Between a robot's round torso and its right arm, a smooth white cover hides the fixed part of the shoulder joint.

Datum: the joint's seam on its axis. The axis points out to the robot's right, 15 degrees down and 18 degrees forward.

1. Beyond the seam the arm turns. Do not touch it.
2. Behind the seam is a fixed round nose, 70.5 mm across, from 1 to 18 mm back. Behind that the joint is 76 mm across.
3. At the torso sits a light ring, 160 mm outside and 142 mm inside. Its outer face is centred 55 mm back along the axis and 11 mm off it, mainly forward. It faces 28.7 degrees down and 20.7 degrees forward.
4. The cover carries the ring. For service both must come off outward along the axis, once the arm beyond the seam is removed.
5. Forty a year; wiped with a wet cloth.

The two ends are tilted by 14 degrees and offset, so this cannot be a turned or spun cone. Printing in PA12 gives the skewed form without a mould; it is then filled and painted.

The skin runs through three circles, of 75, 60 and 41.5 mm radius. The inner skin's circles are 3 mm smaller in radius; as the skin slopes, the wall measured square to it is about 2.2 to 2.9 mm, enough for a printed cover that carries only the light ring. At the torso its edge lies on the light ring, which is glued to it. At the arm it ends 1 mm before the seam.

The last 14 mm are solid and bored to 71 mm, which leaves 0.25 mm round the nose. Two 5 mm holes, 110 degrees apart, take brass inserts. Set screws in them press on the nose 9 mm behind the seam. No screw enters the joint, so with the arm removed the cover slides off once they are loosened.

The model, in build123d:

```python
"""Right fairing."""

import math
from collections import namedtuple
from dataclasses import dataclass
from build123d import *

TORSO_AT = (0, 20, 1317)
RING_NORMAL = (0.82, -0.31, -0.48)
RING_OFFSET = 149
RING_T = 6
ROOT_AT, ROOT_DOWN, ROOT_FORWARD = (181, -34, 1228), 15, 18  # middle of the seam of J1, and the lean of its axis
CAP_RING_T = 3.5
CLAMP_RING_T = 4
RUN_GAP = 1
FLANGE_T = 9
PILOT = 1.5
CLAMP_GAP, CAP_SKIRT = 0.3, 1.5  # under the bearing cap, the flange's hub and the gear housing, so that all the screws' pull goes through what they clamp
CUP_ROOM = 1
BACKING_T = 1.5  # ground disc between the flexspline's boss and the output bearing's inner ring
SPRING_H = 0.7
SPRING_LIP = 0.8
SEAL_SEAT = 4
SHIELD_T = 5
BRAKE_T = 11
SPACER_L = 3
BOARD_T = 1.6
CODE_GAP = 1.3
OUTPUT_HUB_L = 6
HUB_LIP = 0.8
TUBE_BEHIND = CODE_GAP + OUTPUT_HUB_L - HUB_LIP  # from the board's rear to the cable tube's end
SIX = (30, 90, 150, 210, 270, 330)
Gear = namedtuple("Gear", "name d width bolts depth pitch boss boss_t bore boss_bolts boss_screws grams")
Roller = namedtuple("Roller", "name bore d width pitch roller grams")
Motor = namedtuple("Motor", "name d stack length gap_d bore rim grams")
Brake = namedtuple("Brake", "name d grams")


@dataclass(frozen=True)
class Size:
    """One size of joint: its bought units, and the stations along its axis that follow from them."""
    name: str
    gear: Gear
    roller: Roller
    motor: Motor
    brake: Brake
    wall: float  # from the circular spline to the rotor
    spigot: float
    sleeve: float
    nose: float
    flange: float
    through: int  # length of the screws through gear housing and circular spline
    boss_screw: int
    side_screw: int
    side_angles: tuple
    link_angles: tuple  # of the screws in the flange's face
    rated: float
    peak: float

    cap_z = property(lambda s: s.roller.width + CAP_RING_T)
    disc_z = property(lambda s: s.cap_z + RUN_GAP)
    face_z = property(lambda s: s.disc_z + FLANGE_T)
    nose_z = property(lambda s: s.roller.width - CAP_SKIRT - CLAMP_GAP)
    clamp_z = property(lambda s: -BACKING_T - s.gear.boss_t)
    head_z = property(lambda s: s.boss_screw + s.clamp_z - CLAMP_RING_T)  # the seat of the flexspline's screws, whose tips end flush with the clamp ring
    gear_z = property(lambda s: -BACKING_T - s.gear.depth)
    cup_r = property(lambda s: s.gear.pitch / 2 + CUP_ROOM)
    spring_z = property(lambda s: s.gear_z - SEAL_SEAT - SPRING_LIP - SPRING_H)
    seat_z = property(lambda s: s.gear_z - PILOT)
    rotor_z = property(lambda s: s.gear_z - s.wall)
    stack_z = property(lambda s: s.rotor_z - 2)
    overhang = property(lambda s: (s.motor.length - s.motor.stack) / 2)
    winding_z = property(lambda s: s.stack_z + s.overhang + 0.55)  # floor of the pocket for the winding's head
    winding_r = property(lambda s: s.motor.d / 2 - s.motor.rim + 0.8)
    shield_z = property(lambda s: s.stack_z - s.motor.stack - max(s.overhang + 1, 5))
    brake_z = property(lambda s: s.shield_z - SHIELD_T)
    board_z = property(lambda s: s.brake_z - BRAKE_T - SPACER_L)
    tube_from = property(lambda s: s.clamp_z + 1.2)
    tube_to = property(lambda s: s.board_z - BOARD_T - TUBE_BEHIND)
    shaft_from = property(lambda s: s.gear_z + s.gear.width - 0.5)
    shaft_to = property(lambda s: s.board_z + CODE_GAP)
    boss_dowels = property(lambda s: evenly(2, 180 / s.gear.boss_screws))
    link_dowel = property(lambda s: sum(s.link_angles[1:3]) / 2)


LARGE = Size("Shoulder", Gear("strain wave reducer, cup component set 20, 100 to 1, 40 N m, hollow wave generator", 70, 7.5, 62, 28.8, 50.8, 32, 3, 16, 24, 8, (130, 38, 84)),
             Roller("crossed roller bearing 30 x 55 x 10, split outer ring, sealed, 8.36 kN", 30, 55, 10, 42.1, 3.8, (71, 49)),
             Motor("frameless torque motor 60 x 13, bore 33, 48 V, 0.62 N m, peak 1.8 N m", 60, 13, 22, 43, 33, 1.8, (175, 66)),
             Brake("slim spring-applied brake 1 N m, 48 V 7 W, hexagon hub with bore 14, 56 x 11", 56, (135, 10, 4)), 14.5, 70, 67, 70.5, 68, 45, 25, 10, SIX, tuple(range(15, 360, 30)), 40, 82)
UP = (0, 0, 1)
Drill = namedtuple("Drill", "at along d depth tap tap_depth sink ream", defaults=(0, 0, 0, 0))


def polar(r, angle, z=0):
    return (r * math.cos(math.radians(angle)), r * math.sin(math.radians(angle)), z)


def evenly(count, start=0):
    return [start + 360 * k / count for k in range(count)]


def chamfered(points):
    """An outline whose corners (r, z, c) are broken by c."""
    out = []
    for before, p, after in zip(points[-1:] + points[:-1], points, points[1:] + points[:1]):
        for q in (before, after) if len(p) > 2 else (None,):
            f = p[2] / math.dist(p[:2], q[:2]) if q else 0
            out.append((p[0] + f * (q[0] - p[0]), p[1] + f * (q[1] - p[1])) if q else p)
    return out


def turned(points, at=Location(), mode=Mode.ADD):
    """Revolves an outline of (radius, z) about the z of a place."""
    frame = Plane(at)
    with BuildSketch(Plane(frame.origin, frame.x_dir, -frame.y_dir)) as outline:
        with BuildLine():
            Polyline(chamfered(list(points)), close=True)
        make_face()
    return revolve(outline.sketch, Axis(frame.origin, frame.z_dir), mode=mode)


def drilled(drills):
    """Cuts holes with their drill points, threads and countersinks."""
    tools = []
    for h in drills:
        r = (h.ream or h.d) / 2
        mouth = h.tap / 2 or r
        side = [(h.sink / 2, -1), (h.sink / 2, 0), (mouth, h.sink / 2 - mouth)] if h.sink else [(mouth, -1)]
        side += [(mouth, h.tap_depth), (r, h.tap_depth)] if h.tap else []
        outline = Face(Wire.make_polygon([(x, 0, z) for x, z in [(0, -1), *side, (r, h.depth), (0, h.depth + 0.3 * h.d)]]))
        tools.append(Plane(h.at, z_dir=h.along) * Solid.revolve(outline, 360, Axis.Z))
    add(tools, mode=Mode.SUBTRACT)


TORSO = Pos(TORSO_AT)


def root_frame(side):
    """The seam of J1, with z along the axis; side is -1 for the robot's right arm."""
    return Pos(side * ROOT_AT[0], *ROOT_AT[1:]) * Rot(0, 0, -side * ROOT_FORWARD) * Rot(0, side * (90 + ROOT_DOWN), 0)


def ring_frame(side):
    """The seat of a light ring, in the torso's coordinates."""
    out = Vector(side * RING_NORMAL[0], *RING_NORMAL[1:]).normalized()
    return Location(Plane(out * RING_OFFSET, x_dir=Vector(0, 1, 0).cross(out), z_dir=out))


FAIRING_SCREW_Z, FAIRING_SCREWS, INSERT_D = -9, (0, 110), 5  # set screws in brass inserts bear on the nose of J1


def fairing_holes(side):
    return [Drill(polar(LARGE.nose / 2 + 12, 90 + side * (a - 90), FAIRING_SCREW_Z), polar(-1, 90 + side * (a - 90)), INSERT_D, 14) for a in FAIRING_SCREWS]


def fairing_cone(wall):
    base = root_frame(1).inverse() * TORSO * ring_frame(1) * Pos(0, 0, RING_T)
    lean = Plane(base).z_dir
    planes = [Plane(base.position * (1 - f) - Vector(0, 0, f), x_dir=Vector(0, 1, 0).cross(way), z_dir=way) for f, way in ((0, lean), (0.5, lean + Vector(UP)), (1, Vector(UP)))]
    return Solid.make_loft([Wire.make_circle(r - wall, plane) for plane, r in zip(planes, (75, 60, 41.5))])


side = -1

with BuildPart() as fairing:
    add(fairing_cone(0))
    add(fairing_cone(3) - Pos(0, 0, -15) * Solid.make_cylinder(60, 20), mode=Mode.SUBTRACT)
    turned([(0, -16), (LARGE.nose / 2 + 0.25, -16), (LARGE.nose / 2 + 0.25, 0), (0, 0)], mode=Mode.SUBTRACT)
    drilled(fairing_holes(1))

result = fairing.part if side > 0 else mirror(fairing.part, Plane.YZ)
```
